One pole of a busway plug needs a conductor that leads 20 A from a sprung busbar channel down to a wire. Each plug has two of these, so 40,000 a year.

Datum: turning axis at x = z = 0; head's shoulder at y = 0.

- The channel grips a flat contact 3 mm thick at y = 101, with its tip 40 to 43 mm from the axis in z. The contact enters sideways, in a quarter turn.
- It leaves the head through a slot of 9.8 x 3.34 mm at x = −5. The head's outside is at z = 18.5.
- Inside, it lies on an insulating wall at z = 1.5, between a fence at x = −3.4, which runs only up to y = 60, and a rim at x = −15.5. A 3 mm peg stands at x = −9, y = 26.
- Another pole occupies x = 0.25 to 9.75 at y = 46, on the same side of the wall; keep 4 mm of air to it.
- A 6 mm² wire is welded on ultrasonically, over 10 mm, and comes from below y = 10.

A single copper strip, bent once, makes contact and conductor without a joint. It is half-hard C110, 3.04 mm thick to suit the channel and 9.5 mm wide, stamped and bent in a progressive die. The silver plating keeps the contact resistance low and takes the weld.

The blade reaches 41.5 mm from the axis. Its tip is bevelled at 8 degrees on both faces over 7 mm. Its long edges are bevelled too, from 20 mm outward, because an edge enters the channel first and has to wedge it open.

Behind the bend, of 3.2 mm inside radius, the strip steps 4 mm sideways to x = −9. Without the step it would pass the other pole at 0.5 mm; with it, the gap is 4.5 mm.

A 3.3 mm hole fits the peg. There the section is (9.5 − 3.3) × 3.04 = 18.8 mm², so 20 A gives 1.1 A/mm². The tail ends at y = 10, flat for the weld.

The part in CadQuery (millimetres):

```python
"""Long blade.

The origin is the brief's x = -5, y = 101, z = 0. Here y points out along the blade (the brief's z),
and z along the link to its tail (the brief's -y); x is the same.
"""

from math import radians, tan
import cadquery as cq

PLAY = 0.15
WEB_T = 3
BLADE_W, BLADE_T, BLADE_R, BLADE_X, BLADE_REACH = 9.5, 3.04, 3.2, 5, 41.5
BLADE_Y = {"long": 101, "short": 46}
BLADE_SIDE = {"long": -1, "short": 1}  # the long blades lead in the turn
TIP_BEVEL, TIP_ANGLE, EDGE_BEVEL, EDGE_ANGLE, EDGE_FROM = 7, 8, 1, 30, 20
LINK_X, LINK_END, JOG, PEG_Y, PEG_D = 9, 10, (8, 15), 26, 3


def slope(depth, angle):
    return depth * tan(radians(angle))


def link_outline(kind, start):
    """A blade's link from the blade's end (at start) to its tail."""
    jog, half, tail = BLADE_SIDE[kind] * (LINK_X - BLADE_X), BLADE_W / 2, BLADE_Y[kind] - LINK_END
    side = lambda u: [(u, start), (u, JOG[0]), (u + jog, JOG[1]), (u + jog, tail)]
    return side(half) + side(-half)[::-1]


kind = "long"

middle, half, top = (WEB_T + BLADE_T) / 2, BLADE_W / 2, BLADE_T / 2
tail = BLADE_Y[kind] - LINK_END

blade = (
    cq.Workplane("YZ", origin=(-BLADE_W, 0, 0))
    .polyline([
        (BLADE_REACH, -top), (middle - top, -top), (middle - top, tail),
        (middle + top, tail), (middle + top, top), (BLADE_REACH, top),
    ])
    .close()
    .extrude(2 * BLADE_W)
    .edges(cq.selectors.NearestToPointSelector((0, middle + top, top)))
    .fillet(BLADE_R)
    .edges(cq.selectors.NearestToPointSelector((0, middle - top, -top)))
    .fillet(BLADE_R + BLADE_T)
)

link = (
    cq.Workplane("XZ")
    .polyline(link_outline(kind, -top))
    .close()
    .moveTo(BLADE_SIDE[kind] * (LINK_X - BLADE_X), BLADE_Y[kind] - PEG_Y)
    .circle(PEG_D / 2 + PLAY)
    .extrude(-BLADE_REACH)
    .edges("|Y")
    .edges(cq.selectors.BoxSelector((-20, -1, JOG[0] - 1), (20, BLADE_REACH, JOG[1] + 1)))
    .fillet(3)
)
blade = blade.intersect(link)

for w in (-1, 1):
    tip = (
        cq.Workplane("YZ", origin=(-half, 0, 0))
        .polyline([
            (BLADE_REACH - TIP_BEVEL, w * top),
            (BLADE_REACH, w * top),
            (BLADE_REACH, w * (top - slope(TIP_BEVEL, TIP_ANGLE))),
        ])
        .close()
        .extrude(BLADE_W)
    )
    blade = blade.cut(tip)
    for u in (-1, 1):
        edge = (
            cq.Workplane("XZ", origin=(0, EDGE_FROM, 0))
            .polyline([
                (u * (half - EDGE_BEVEL), w * top),
                (u * half, w * top),
                (u * half, w * (top - slope(EDGE_BEVEL, EDGE_ANGLE))),
            ])
            .close()
            .extrude(-(BLADE_REACH - EDGE_FROM))
        )
        blade = blade.cut(edge)

result = blade
```
